A hollow folded shelf sticks out behind a robot, from a body panel that slopes down to the rear at 32 degrees. I need the piece that joins the two. No screw heads should show outside.

Zero is on the panel, midway between its lower pair of M4 clearance holes at (±72, 0). The upper pair is at (±14, 52), measured up the slope. The panel is backed from inside, and screws can be put in from there.

The shelf is 1.5 mm aluminium, open underneath. Its edge meets your part along a line through (±95, 1), (±97, 23) and (±13, 68). Someone may lean on its tip with 150 N, about 245 mm behind the lower holes. It lives outdoors, and we make 60 a year.

A flat plate is enough, because the shelf can be welded to it before it goes on the robot. It is 4 mm 5052, laser-cut with no bends, and powder coated after welding.

The outline follows the shelf's edge with 3 mm to spare all round, which leaves a ledge for the weld. Below the shelf's open side the plate runs on 15 mm past the lower holes, and that heel is what it tips on. With 150 N at the tip, about 35 N m pulls at the upper screws over a lever of 67 mm, or some 260 N each. M4 takes that easily.

The four holes are 5.4 mm, for M4 nuts pressed in from the shelf's side. The upper nuts end up inside the hollow shelf and the lower two at its open underside. The screws come through the panel from within the body, so no heads show.

CAD program (build123d, mm):

```python
"""Shelf foot. It lies on the panel at z = 0, and its +y points down the slope: the brief's zero is at y = -18.8.
The constants are places on the robot, with y to the rear and z up."""

from build123d import *

SIDES = (1, -1)
CLINCH = {3: (4.2, 6.3, 1.5), 4: (5.4, 7.9, 2), 5: (6.4, 8.7, 2), 6: (8.7, 11, 4)}  # shank, body, height
SKIN = 1.5
DECK_Z = 766
DECK_REAR = 281
RECESS_Y = 400
SLOPE_FOOT_Z = 692
SHELF_ROOT, SHELF_TIP = (322, 12, 102, 742, 702), (630, 45, 68, 747, 726)  # y, half top, half width, z of top and hem
SHELF_FALL = 0.3  # of the roof, from its top to its hems
SHELF_FOOT_T, SHELF_FOOT_RIM, SHELF_HEEL = 4, 3, (70, 394)  # the plate that the shelf is welded on
SHELF_SCREWS = [(s * x, y) for x, y in ((14, 340), (72, 384)) for s in SIDES]


def rear_slope_z(y):
    return DECK_Z + (SLOPE_FOOT_Z - DECK_Z) * (y - DECK_REAR) / (RECESS_Y - DECK_REAR)


SLOPE_NORMAL = Vector(0, DECK_Z - SLOPE_FOOT_Z, RECESS_Y - DECK_REAR).normalized()
ABOVE = (0, 0, 1)


def on_slope(x, y):
    """A place on the deck's rear slope, z outward."""
    return Plane((x, y, rear_slope_z(y)), (1, 0, 0), SLOPE_NORMAL).location


SHELF_FOOT = Plane(on_slope(0, RECESS_Y))


def shelf_edges():
    """The ridge, eave and hem of the tail shelf's left half: where each meets the foot plate, and its tip."""
    root, tip = [[Vector(top, y, ridge), Vector(wide, y, ridge - SHELF_FALL * (wide - top)), Vector(wide, y, hem)] for y, top, wide, ridge, hem in (SHELF_ROOT, SHELF_TIP)]
    seat = SHELF_FOOT.offset(SHELF_FOOT_T + SKIN * SLOPE_NORMAL.Z)
    return [(a + (b - a) * (seat.origin - a).dot(SLOPE_NORMAL) / (b - a).dot(SLOPE_NORMAL), b) for a, b in zip(root, tip)]


def up_slope(*points):
    """Points of the rear slope, by their x and y, in the plane of the shelf's foot."""
    return [tuple(SHELF_FOOT.to_local_coords(on_slope(*p).position))[:2] for p in points]


half = [tuple(SHELF_FOOT.to_local_coords(root))[:2] for root, _ in shelf_edges()] + up_slope(SHELF_HEEL)
with BuildPart() as foot:
    with BuildSketch():
        Polygon(*half[::-1], *[(-x, y) for x, y in half], align=None)
        offset(amount=SHELF_FOOT_RIM)
        with Locations(*up_slope(*SHELF_SCREWS)):
            Circle(CLINCH[4][0] / 2, mode=Mode.SUBTRACT)
    extrude(amount=SHELF_FOOT_T, dir=ABOVE)

result = foot.part
```
